The driven floor wheel of a mobile robot slides onto a 25 mm shaft. One central screw must hold it there and, through the wheel's hub, clamp the bearing's inner ring behind it. This part goes between screw and wheel.

- Hub: aluminium, bore 25 mm with a keyway 8 mm wide and 3.3 mm deep, outer face 48 mm in diameter. This face is the datum.
- The shaft ends 1 mm inside the hub's face and has an M10 thread 24 mm deep.
- Screw: M10 × 30, head 16 mm wide and 10 mm high, tightened to 20 kN.
- A fixed guard stands 27 mm outside the hub's face.
- Wet floors and humid air.
- 60 a year.

The screw's head is narrower than the hub's bore, so the cap has to bridge it and never touch the shaft. A thick steel washer does this, turned from C45 bar, parted off and faced, then zinc plated black against the wet.

At 36 mm outside it rests on a ring from 25 to 36 mm, which is 500 mm² without the keyway. 20 kN then presses on the aluminium with 40 MPa, which the hub bears easily. The shaft's end stays 1 mm back, so all of the force reaches the bearing.

Bending sets the thickness. Across the middle, half of the force acts on a lever of about 5.5 mm: 10,000 × 5.5 / 272 mm³ = 200 MPa at 8 mm, which C45 stands. The screw still has 21 mm of thread in the shaft. Cap and head together stand 18 mm out, 9 mm short of the guard. The bore is 10.5 mm, and the outer rim has a 2 mm chamfer.

The part in build123d (millimetres):

```python
"""Wheel cap."""

from build123d import *

CLEAR = {3: 3.4, 4: 4.5, 5: 5.5, 6: 6.6, 8: 9, 10: 10.5}  # clearance holes
WHEEL_CAP_D, WHEEL_CAP_T = 36, 8


def turned(points):
    """A body of revolution about z from (radius, z) corners."""
    with BuildPart() as part:
        with BuildSketch(Plane.XZ):
            Polygon(*points, align=None)
        revolve(axis=Axis.Z)
    return part.part


bore, rim = CLEAR[10] / 2, WHEEL_CAP_D / 2

result = turned([(bore, 0), (rim, 0), (rim, WHEEL_CAP_T - 2), (rim - 2, WHEEL_CAP_T), (bore, WHEEL_CAP_T)])
```
